- Closes the long gap between the foot of a drone's removable nose and the deck it stands on, one on each side.
- The gap is 1 mm high once the nose is screwed down.
- The nose's foot offers a flat land 4 mm wide, its outer edge 52 mm from the centre line. It runs from the nose's rear face to the deck's front edge, 121 mm.
- At the rear a bulkhead stands on the deck, 1 mm behind the nose's rear face. A foam seal on that face closes the gap between them, but only down to the level of the foot.
- At the front the nose's wall reaches down 1 mm ahead of the deck's edge, past the 1.5 mm deck to the beam under it, whose upper edge is bevelled by 1 mm.
- The nose slides on from the front, along the deck.
- Spray and cleaning agents outside, electronics inside.
- 200 a year.

This gap is straight, so the seal is a plain strip of 127 × 4 mm. It fills the land from end to end and runs on past both ends, because a short strip would leave a way in at a corner. One that stopped with the land, at 121 mm, would leave a hole of 1 × 1 mm at the bulkhead, and one of about 1 × 3 mm between the deck's front edge and the nose's wall. So the strip has 1.5 mm more at the rear, to press on the bulkhead, and 4.5 mm more at the front, of which the last 3.5 mm are turned down and stuck to the nose's wall. They reach past gap, deck and bevel: 1 + 1.5 + 1 mm. The strip is cut flat, and turned down by hand as it is stuck on.

The material is 1.5 mm closed-cell foam with its own adhesive, cut by laser. The 1 mm gap squeezes it by a third: enough to stay in contact along the deck, and soft enough that the nose still slides on by hand. It sticks to the nose, so it can be looked at and replaced whenever the nose is off. Rubbing on the deck will wear it, which makes it a service item.

CAD program (CadQuery, mm):

```python
"""Deck seal, drawn flat about its own middle, x along the drone. The face at z = 0 sticks to the nose's foot, so z points down in the drone."""

import cadquery as cq

SEAL_T, SEAL_GAP, SEAL_W = 1.5, 1, 4  # closed-cell foam, squeezed by a third
BEAM_EDGE = 1
BEAM_X = {"front": (111, 155), "rear": (128, 172)}  # inner and outer wall
PLATE_T = 1.5  # the deck
EAR_INSET = BEAM_EDGE
SEAM_X = 32

NOSE_X = SEAM_X + SEAL_GAP

REAR_END = SEAL_T  # beyond the land, squeezed against the bulkhead
FRONT_END = EAR_INSET + SEAL_GAP + PLATE_T + BEAM_EDGE  # on to the nose's wall, then turned down past the deck and the beam's bevel
DECK_SEAL_L = REAR_END + BEAM_X["front"][1] - EAR_INSET - NOSE_X + FRONT_END

result = cq.Workplane("XY").box(DECK_SEAL_L, SEAL_W, SEAL_T, centered=(True, True, False))
```
